The moving end of a cable chain has to be tied to a lift carriage that travels 1000 mm up and down; 200 pieces are needed a year. Measured in mm from the robot's middle and the floor, with the lift down, the carriage's outer face is at x −86.9, ends at y 184 and has two M5 threads at y 172, z 735 and 765; the chain's outer face is at x −60, from y 279 to 335, and its end link takes M5 screws at y 292 and 322, z 790. From there the chain stands upright to z 1600 before it turns over, and it should not lean out toward the arm; chain, cables and hose weigh less than 30 N.

Two parallel faces 27 mm apart have to be joined, and the chain wants a back to lean on. A Z-shaped bracket of S235 sheet, 3.04 mm thick, does both with two bends.

One leg lies on the carriage with two 5.5 mm holes. The sheet steps inward at y 272, just short of the chain, and the other leg lies on the chain's outer face with holes for its end link.

That second leg runs on up to z 1185, so it backs the standing chain over almost 400 mm above its end. No screw sits up there, so above z 790 the bracket is only a strip 54 mm wide, with five 36 mm holes that take out weight the lift would otherwise carry.

The load is small, and the thickness serves stiffness on the long strip. Laser and press brake suit the number.

CAD program (CadQuery, mm):

```python
"""Chain bracket."""

import cadquery as cq

CLEAR = {3: 3.4, 4: 4.5, 5: 5.5, 6: 6.6, 8: 9, 10: 11}
THICK_SHEET = 3.04
PLATE_16 = 15.88
GUIDE_HIGH = 30
STAGE_X = -41
CARRIAGE_X = STAGE_X - GUIDE_HIGH
CARRIAGE_Y = (-108, 184)
CARRIAGE_FACE = CARRIAGE_X - PLATE_16
CHAIN_X, CHAIN_Y, CHAIN_PITCH = -60, (279, 335), 56
CHAIN_LINKS, CHAIN_LOOP, CHAIN_START, CHAIN_BRACKET_Z = 22, range(3, 8), 1434, (700, 1185)  # the pins in the loop are counted from the fixed end


def holes(x, points, d, depth):
    """Cylinders along x, at points (y, z); a negative depth goes toward -x."""
    return cq.Workplane("YZ", origin=(x, 0, 0)).pushPoints(points).circle(d / 2).extrude(depth)


CHAIN_MID = sum(CHAIN_Y) / 2
# The chain rises to the loop, turns over and comes down; the screws are in the middle of its last link.
CHAIN_SCREW_Z = CHAIN_START + CHAIN_PITCH * (CHAIN_LOOP[0] + CHAIN_LOOP[-1] - CHAIN_LINKS + 0.5)
CHAIN_SCREWS = [(CHAIN_MID + s * 15, CHAIN_SCREW_Z) for s in (-1, 1)]
BRACKET_SCREWS = [(CARRIAGE_Y[1] - 12, z) for z in (735, 765)]


def make_chain_bracket():
    """Steps from the carriage's face back to the chain's, and rises in front of the chain."""
    t = THICK_SHEET
    face, (z0, z1) = CHAIN_X - t, CHAIN_BRACKET_Z
    back = CARRIAGE_FACE - t
    step = CHAIN_Y[0] - 7
    end = CARRIAGE_Y[1] - 24

    bracket = (
        cq.Workplane("XY", origin=(0, 0, z0))
        .polyline([
            (face, CHAIN_Y[1]), (face, step), (back, step), (back, end),
            (CARRIAGE_FACE, end), (CARRIAGE_FACE, step - t), (CHAIN_X, step - t), (CHAIN_X, CHAIN_Y[1]),
        ])
        .close()
        .extrude(z1 - z0)
    )
    # the bends: radius t inside, 2 t outside
    for x, y, r in [
        (face, step, t),
        (CHAIN_X, step - t, 2 * t),
        (back, step, 2 * t),
        (CARRIAGE_FACE, step - t, t),
    ]:
        corner = cq.selectors.NearestToPointSelector((x, y, (z0 + z1) / 2))
        bracket = bracket.edges("|Z").edges(corner).fillet(r)

    # only the front plate rises above the step
    relief = cq.Workplane("XY").box(
        CHAIN_X - CARRIAGE_FACE + 10, CHAIN_Y[0] + 2, z1 - z0 - 90, centered=False
    ).translate((CARRIAGE_FACE - 10, 0, z0 + 90))

    return (
        bracket.cut(relief)
        .cut(holes(face, [(CHAIN_MID, z1 - 28 - 58 * k) for k in range(5)], 36, t))
        .cut(holes(face, CHAIN_SCREWS, CLEAR[5], t))
        .cut(holes(CARRIAGE_FACE, BRACKET_SCREWS, CLEAR[5], -t))
    )


result = make_chain_bracket()
```
